All supplies enter a robot's base through this plate, which also carries the backup cells. Datum: middle of the base, y up from the bed, seen from inside, mm.

- Base opening, measured over its walls: 136 wide, y 10 to 156, top corners cut 19; M4 at (±62, 16.5), (±62, 76), (±62, 133), (±25, 150), over a gasket.
- Power connector: Ø34.9 at (45, 107), four M3 on Ø44.9. Signal: Ø28.6 at (−45, 107), four M3 on Ø38.1.
- Air in and exhaust: M8×1 with nuts, at (∓45, 134.5). Earth: M4 at (31, 142).
- Four cells, together 105.4 × 50, centred at (0, 50.5), changed from outside. Their holder has M3 threads at (0, 19.5) and (0, 81.5). A 115 × 71 lid covers both; its M3 screws are at (±42, 19.5) and (±42, 81.5).
- Circuit board: blind Ø4.2 press-in standoffs at (±22, 91) and (±22, 139).

It bears only the pull of plugs. Coolant, IP67; the screws come coated with a compound that seals their threads. Yearly need: 5,000.

Everything here is a hole in a flat face, so I cut the plate from 3 mm 5052 sheet by laser. The alloy stands up to coolant, and paint goes on after tumbling has taken off the sharp edges. All threads and the inner face under the earth screw's 8 mm lug are masked first, since paint there would jam the screws and could insulate the earth.

The outline follows the base's opening, cut corners included. A 107 × 52 mm window lets the cells out with about 1 mm round them.

Three millimetres give an M3 screw six turns of thread, enough for connectors and lid, so these holes are tapped in a jig and need no nuts. The air fittings' M8×1 threads get only three turns, which is why their nuts matter.

The two holes for the cell holder are countersunk from outside, because the lid lies over them and its gasket needs a flat face.

CAD program (FreeCAD, mm):

```python
"""Rear plate, drawn from the brief's datum as seen from inside. Its outer face is z = 0."""

import math
import FreeCAD as App
import Part
from FreeCAD import Vector

DRAFT = math.tan(math.radians(1.2))
CLEAR = {3: 3.4, 4: 4.5}
BOX_HALF = 68
BOX_BOTTOM = 10
BOX_TOP = 156
BOX_CHAMFER = 19
REAR_SCREWS = [(s * x, y) for s in (-1, 1) for x, y in ((62, 16.5), (62, 76), (62, 133), (25, 150))]  # x and y on the plate
PLATE_T = 3
POWER_SOCKET, SIGNAL_SOCKET, AIR_INLET, EXHAUST, EARTH_SCREW = (45, 107), (-45, 107), (-45, 134.5), (45, 134.5), (31, 142)  # x and y on the plate
# MIL-DTL-26482, on a rubber gasket: centre, diameter, bolt circle (diameter, count, thread)
SOCKET = {"Power": (POWER_SOCKET, 34.9, (44.9, 4, 3)),
          "Signal": (SIGNAL_SOCKET, 28.6, (38.1, 4, 3))}
CELL_Z = 50.5
CELL_WINDOW = (107, 52)
CASE_SCREWS = [(0, -31), (0, 31)]
LID_SCREWS = [(i * 42, j * 31) for i in (-1, 1) for j in (-1, 1)]
BATTERY_BOARD_Z = 115
BATTERY_BOARD_HOLES = [(i * 22, j * 24) for i in (-1, 1) for j in (-1, 1)]
STANDOFF = (4.2, 8)


def circle_of(bolts, start=0.5):
    """The points of a bolt circle (diameter, count, thread); start counts in pitches from +x."""
    d, count, _ = bolts
    turns = [math.tau * (k + start) / count for k in range(count)]
    return [(d / 2 * math.cos(t), d / 2 * math.sin(t)) for t in turns]


def around(centre, points):
    return [(centre[0] + x, centre[1] + y) for x, y in points]


def box_section():
    """The corners of the base's opening."""
    half, low, top = BOX_HALF, BOX_BOTTOM, BOX_TOP
    side = [(half, low + half * DRAFT), (half, top - BOX_CHAMFER), (half - BOX_CHAMFER, top - half * DRAFT)]
    return [Vector(x, y, 0) for x, y in [(0, low), *side, (0, top), *((-x, y) for x, y in side[::-1])]]


def upright_edges(shape):
    return [e for e in shape.Edges if e.BoundBox.ZLength > 1]


def through_holes(points, d):
    return [Part.makeCylinder(d / 2, PLATE_T + 2, Vector(x, y, -1)) for x, y in points]


def countersunk_hole(point, thread):
    """A hole with the countersink for ISO 10642, from its mouth at z = 0."""
    x, y = point
    wide = round(2.24 * thread + 0.1, 1)
    deep = (wide - CLEAR[thread]) / 2
    sink = Part.makeCone(wide / 2, CLEAR[thread] / 2, deep, Vector(x, y, 0))
    hole = Part.makeCylinder(CLEAR[thread] / 2, PLATE_T + 1 - deep, Vector(x, y, deep))
    return sink.fuse(hole)


# Outline
corners = box_section()
plate = Part.Face(Part.makePolygon(corners + corners[:1])).extrude(Vector(0, 0, PLATE_T))
plate = plate.makeFillet(6, [e for e in upright_edges(plate) if abs(e.CenterOfMass.x) > 1])

# Cell window
width, height = CELL_WINDOW
window = Part.makeBox(width, height, PLATE_T + 2, Vector(-width / 2, CELL_Z - height / 2, -1))
cutters = [window.makeFillet(2, upright_edges(window))]

# Sockets and their connector screws
for at, d, bolts in SOCKET.values():
    cutters += through_holes([at], d + 0.3)
    cutters += through_holes(around(at, circle_of(bolts)), bolts[2])

cutters += through_holes(REAR_SCREWS, CLEAR[4])
cutters += through_holes(around((0, BATTERY_BOARD_Z), BATTERY_BOARD_HOLES), STANDOFF[0])
cutters += [countersunk_hole(p, 3) for p in around((0, CELL_Z), CASE_SCREWS)]
cutters += through_holes(around((0, CELL_Z), LID_SCREWS), 3)  # lid screws
cutters += through_holes([AIR_INLET, EXHAUST], 8)  # air ports
cutters += through_holes([EARTH_SCREW], 4)  # earth screw

result = plate.cut(cutters)
Part.show(result)
```
